- Job: houses the cable connections at the back of a robot's base, to IP54.
- Datum: middle of the base's upright rear face, which is 300 wide and about 194 high. Six M6 threads lie at y = −100, 0 and 100, z = ±68. A 3 mm gasket lies between.
- That face has an opening of 216 × 110 in its middle. The harness comes through it in a split entry frame, 147 × 58 × 17, centred at y = −33, z = 10. The frame needs a cut-out of 112 × 46 and has four M5 threads on 130 × 32. It sits on the base side and is screwed on from the other.
- A connector plate, 296 × 192 × 4, closes the box. It leans 10 degrees, facing slightly up, and takes eight M5 screws: six at −120, 0 and 120 along it and ±90 across its height, two at ±142 along its middle.
- Leads lie inside in loops, in layers up to 62 mm from the back.
- 800 a year.

The box is a deep tray with a thick rim for threads, and that suits a sand casting in A356. It draws straight off the pattern, with 1.1 degrees of draft inside and out.

The back is an 8 mm wall. It carries the six fixing holes and the window for the entry frame, so the frame's screws can be driven from inside the open tray.

The rim plane leans 10 degrees. That makes the box 70 mm deep at the top and 104 mm at the bottom, and the lead loops fit under the plate. The side walls are about 11 mm thick at the rim, enough for M5 threads 11 mm deep beside the opening.

Back and rim both carry gaskets, so both are milled; as-cast faces would leave the seals uneven. The other walls stay as cast, and the box is tumbled and painted.

CAD program (CadQuery, mm):

```python
"""Connector box. The origin is the middle of its milled back, a gasket's thickness out from the base's face; x points away from the base, z up."""

import math
import cadquery as cq

STOCK = 3
PITCH = {3: 0.5, 4: 0.7, 5: 0.8, 6: 1, 8: 1.25, 10: 1.5, 12: 1.75, 16: 2}
CLEAR = {3: 3.4, 4: 4.5, 5: 5.5, 6: 6.6, 8: 9, 10: 11, 12: 13.5, 16: 17.5}


def corners(a, b):
    return [(u * a / 2, v * b / 2) for u, v in ((1, 1), (-1, 1), (-1, -1), (1, -1))]


def rounded_box(length, width, corner):
    return cq.Sketch().rect(length, width).vertices().fillet(corner)


def point_height(d):
    return d / 2 / math.tan(math.radians(59))


def tapped_hole(d, depth):
    """A tapped hole's cutter, with its mouth at the origin and its point down."""
    bore = round(d - PITCH[d] + 0.01, 1)
    deep = depth + 3 * PITCH[d]
    points = [(0, 1), (d / 2, 1), (d / 2, -depth), (bore / 2, -depth), (bore / 2, -deep), (0, -deep - point_height(bore))]
    return cq.Workplane("XZ").polyline(points).close().revolve(360, (0, 0), (0, 1)).val()


BOX_HALF = 150
BOX_TOP = 200
BOX_BOTTOM = 6
BOX_DEEP, BOX_SLOPE, BOX_WALL, BOX_FLANGE = 82, 10, 11, 8
BOX_HIGH = BOX_TOP - BOX_BOTTOM
BOX_SPOTS = [(u, v) for u in (-100, 0, 100) for v in (-68, 68)]
SLOPE = math.radians(BOX_SLOPE)
PLATE_PLANE = cq.Plane(
    origin=(BOX_DEEP + BOX_HIGH / 2 * math.tan(SLOPE) - 12, 0, 0),
    xDir=(0, 1, 0),
    normal=(math.cos(SLOPE), 0, math.sin(SLOPE)),
)
LID_SPOTS = [*[(u, v) for u in (-120, 0, 120) for v in (-90, 90)], (-142, 0), (142, 0)]
ENTRY_AT = (-33, 10)
ENTRY_WINDOW = (112, 46)
ENTRY_SPOTS = corners(130, 32)

# casting
box = (
    cq.Workplane("YZ", origin=(-STOCK, 0, 0))
    .placeSketch(rounded_box(2 * BOX_HALF, BOX_HIGH, 8))
    .extrude(120, taper=1.1)
)
pocket = (
    cq.Workplane("YZ", origin=(BOX_FLANGE, 0, 0))
    .placeSketch(rounded_box(2 * (BOX_HALF - BOX_WALL - 3), BOX_HIGH - 2 * BOX_WALL - 10, 8))
    .extrude(120, taper=-1.1)
)
entry = (
    cq.Workplane("YZ", origin=(-STOCK, *ENTRY_AT))
    .placeSketch(rounded_box(*ENTRY_WINDOW, 5))
    .extrude(BOX_FLANGE + STOCK, taper=-3)
)
box = box.cut(pocket).cut(entry)

# milled back and rim
back = cq.Workplane("YZ").rect(2 * BOX_HALF + 10, BOX_HIGH + 10).extrude(-(STOCK + 1))
rim = cq.Workplane(PLATE_PLANE).rect(2 * BOX_HALF + 10, BOX_HIGH + 20).extrude(120)
box = box.cut(back).cut(rim)

# holes for the flange, the entry and the lid
flange_holes = (
    cq.Workplane("YZ", origin=(BOX_FLANGE + 1, 0, 0))
    .pushPoints(BOX_SPOTS)
    .circle(CLEAR[6] / 2)
    .extrude(-(BOX_FLANGE + 2))
)
entry_holes = (
    cq.Workplane("YZ", origin=(BOX_FLANGE + 1, *ENTRY_AT))
    .pushPoints(ENTRY_SPOTS)
    .circle(CLEAR[5] / 2)
    .extrude(-(BOX_FLANGE + 2))
)
lid_tap = tapped_hole(5, 11)
lid_holes = (
    cq.Workplane(PLATE_PLANE)
    .pushPoints(LID_SPOTS)
    .eachpoint(lambda loc: lid_tap.moved(loc), True)
)
box = box.cut(flange_holes).cut(entry_holes).cut(lid_holes)

result = box
```
